A drone's motor mount sits on the end of its arm like a saddle, and this cap closes the saddle from below and grips the tube. The tube is 30 mm in diameter and ends 56 mm from the rotor's axis. The mount above has a half-round seat that ends level with the tube's axis and reaches 93 mm from the rotor, with M3 threads at 66 and 89, 19 to each side; nearer the rotor than 56 its body comes down beside the cap. The rotor lifts 100 N, and the motor must stay upright, for which the tube has a 3.1 mm hole underneath at 77. Annual quantity: 1,200, for use in dust and spray.

The cap has to squeeze the tube and not just meet the mount, so its upper face stops 0.4 mm below the tube's axis. The screws then pull on the tube. The same 0.4 mm separates it from the mount's body.

It is milled from 6061-T6: first the round seat, then the outline and holes, then the back. Lift tries to tip the mount about its far end, which puts 100 × 93 / 27 = 344 N on the two screws nearest the rotor, an easy load for M3.

The back is flat at 11 mm below the axis, but the tube reaches 15. A ridge therefore runs along the middle to 18 and leaves 3 mm under the tube. At 77 mm it is tapped M3 for a screw whose tip enters the tube's hole, so the motor can't turn round the arm if the grip slackens. Rounded bosses carry the four clamp screws outside the tube.

The part in CadQuery (millimetres):

```python
"""Clamp cap."""

import math

import cadquery as cq

TUBE_D = 30
CLEAR = {3: 3.4, 4: 4.5, 5: 5.5}  # clearance holes
MOUNT_TOP = 11
NECK_X = -56
NECK_HALF = 17.5
CLAMP_END = -93
CLAMP_BOSSES, CLAMP_BOSS_Y, CLAMP_BOSS_R, CLAMP_GAP, CLAMP_FILLET = (-66, -89), 19, 4, 0.4, 4.5
HUMP_TOP, HUMP_HALF = 18, 13
TWIST_X = -77  # anti-twist screw
CLAMP_SCREWS = [(x, s * CLAMP_BOSS_Y) for x in CLAMP_BOSSES for s in (-1, 1)]


def cap_half():
    """The cap's plate on the +y side, its bosses blended into the straight edge."""
    near, far = CLAMP_BOSSES
    end = NECK_X - CLAMP_GAP
    # from a boss's centre to the centre of its fillet
    reach = CLAMP_BOSS_R + CLAMP_FILLET
    dy = NECK_HALF + CLAMP_FILLET - CLAMP_BOSS_Y
    dx = math.sqrt(reach**2 - dy**2)
    # where the fillet meets the boss
    tx = dx * CLAMP_BOSS_R / reach
    ty = CLAMP_BOSS_Y + dy * CLAMP_BOSS_R / reach
    top = CLAMP_BOSS_Y + CLAMP_BOSS_R
    return (
        cq.Workplane("XY", origin=(0, 0, -MOUNT_TOP))
        .moveTo(CLAMP_END, 0)
        .lineTo(CLAMP_END, CLAMP_BOSS_Y)
        .threePointArc((far, top), (far + tx, ty))
        .tangentArcPoint((far + dx, NECK_HALF), relative=False)
        .lineTo(near - dx, NECK_HALF)
        .tangentArcPoint((near - tx, ty), relative=False)
        .threePointArc((near, top), (near + tx, ty))
        .tangentArcPoint((near + dx, NECK_HALF), relative=False)
        .lineTo(end, NECK_HALF)
        .lineTo(end, 0)
        .close()
        .extrude(MOUNT_TOP - CLAMP_GAP)
    )


def hump():
    """The ridge under the tube, from the clamp's end."""
    flat = HUMP_HALF - (HUMP_TOP - MOUNT_TOP)
    return (
        cq.Workplane("YZ", origin=(CLAMP_END, 0, 0))
        .polyline([(-HUMP_HALF, -MOUNT_TOP), (-flat, -HUMP_TOP), (flat, -HUMP_TOP), (HUMP_HALF, -MOUNT_TOP)])
        .close()
        .extrude(NECK_X - CLAMP_GAP - CLAMP_END)
    )


cap = (
    cap_half()
    .mirror("XZ", union=True)
    .union(hump())
    .copyWorkplane(cq.Workplane("YZ", origin=(NECK_X, 0, 0)))
    .circle(TUBE_D / 2)
    .extrude(CLAMP_END - NECK_X - 1, combine="cut")
    .copyWorkplane(cq.Workplane("XY"))
    .pushPoints(CLAMP_SCREWS)
    .hole(CLEAR[3])
    .copyWorkplane(cq.Workplane("XY"))
    .pushPoints([(TWIST_X, 0)])
    .hole(3)  # M3
)

result = cap
```
